A 24.8 kg walking robot sometimes falls on its side. A cage of ribs stands out from each side of its pelvis, and this is the outermost one, which meets the floor first.

Positions are from the hip's centre, forward and up, in mm:
- Two M5 screws hold it to the pelvis through 10 mm round spacers, at (32, 52) and (−32, 52).
- A third M5 screw at (−22, 84), with the same spacer, ties it to the inner ribs.
- Behind it, and further in, a rod joint of 16 mm diameter is centred at (−38, −15). The rib must shield this from the side.
- It must bear the robot's whole weight, 243 N, at any point of its outer face. Harder blows may bend it, but it must be cheap to replace.
- Indoor use; 2 a year.

All three screws run the same way and the rib only has to stand across them, so a flat piece is enough. I cut it by laser from 5 mm 6061-T6 plate and tumble the edges; a spare needs no tool and no set-up.

The upper part spans the three 5.5 mm screw holes. From its rear a tail runs down to 30 mm below the hip's centre, 20 mm wide at its end before rounding, and so covers the rod joint.

That tail is the weak place. With all 243 N on its tip, 72 mm below the body of the rib, the bending moment is 17.5 N m. The root is about 29 mm wide and 5 mm thick, which gives 145 MPa. Beside the screw hole just above, counting only the 22 mm of metal between outer edge and window, it is at most 220 MPa, still below the alloy's yield of about 275 MPa. A hard fall will bend the tail before it breaks, and that is acceptable here.

A three-cornered window between the screws takes out metal that carries little. Its corners are rounded to 5 mm.

The part in FreeCAD (millimetres):

```python
"""Outer hip rib."""

import math

import FreeCAD as App
import Part
from FreeCAD import Vector

CLEAR = {2: 2.4, 2.5: 2.9, 3: 3.4, 4: 4.5, 5: 5.5, 6: 6.6, 8: 9}
FORK_THROAT = 30
FORK_BASE = 10
FORK_END = FORK_THROAT + FORK_BASE
PELVIS_Z = FORK_END + 1
PELVIS_T = 22
RIB_T = 5
RIB_TIES = 64
RIB_EYE = (-22, 84)


def outline(points, radius=0):
    """A polygon with rounded corners; a third number gives a corner its own radius."""
    corners = [Vector(p[0], p[1], 0) for p in points]
    arcs = []
    ends = []
    for i, p in enumerate(points):
        r = p[2] if len(p) > 2 else radius
        corner = corners[i]
        u = (corners[i - 1] - corner).normalize()
        v = (corners[(i + 1) % len(corners)] - corner).normalize()
        half = u.getAngle(v) / 2
        setback = r / math.tan(half)
        start, end = corner + u * setback, corner + v * setback
        middle = corner + (u + v).normalize() * (r / math.sin(half) - r)
        arcs.append(Part.Arc(start, middle, end).toShape() if r else None)
        ends.append((start, end))

    edges = []
    for i, arc in enumerate(arcs):
        edges.append(Part.LineSegment(ends[i - 1][1], ends[i][0]).toShape())
        if arc:
            edges.append(arc)
    return Part.Face(Part.Wire(edges))


edge = [(44, 42, 6), (38, 78, 40), (-40, 101, 18), (-54, 20, 60), (-50, -30, 8), (-30, -30, 8), (-22, 42, 16)]
windows = [[(-21, 54), (24, 54), (-21, 76)]]

rib = outline(edge).extrude(Vector(0, 0, RIB_T))
for window in windows:
    rib = rib.cut(outline(window, 5).extrude(Vector(0, 0, RIB_T)))
for x, y in [(s * RIB_TIES / 2, PELVIS_Z + PELVIS_T / 2) for s in (1, -1)] + [RIB_EYE]:
    rib = rib.cut(Part.makeCylinder(CLEAR[5] / 2, RIB_T, Vector(x, y, 0)))

result = rib
Part.show(result)
```
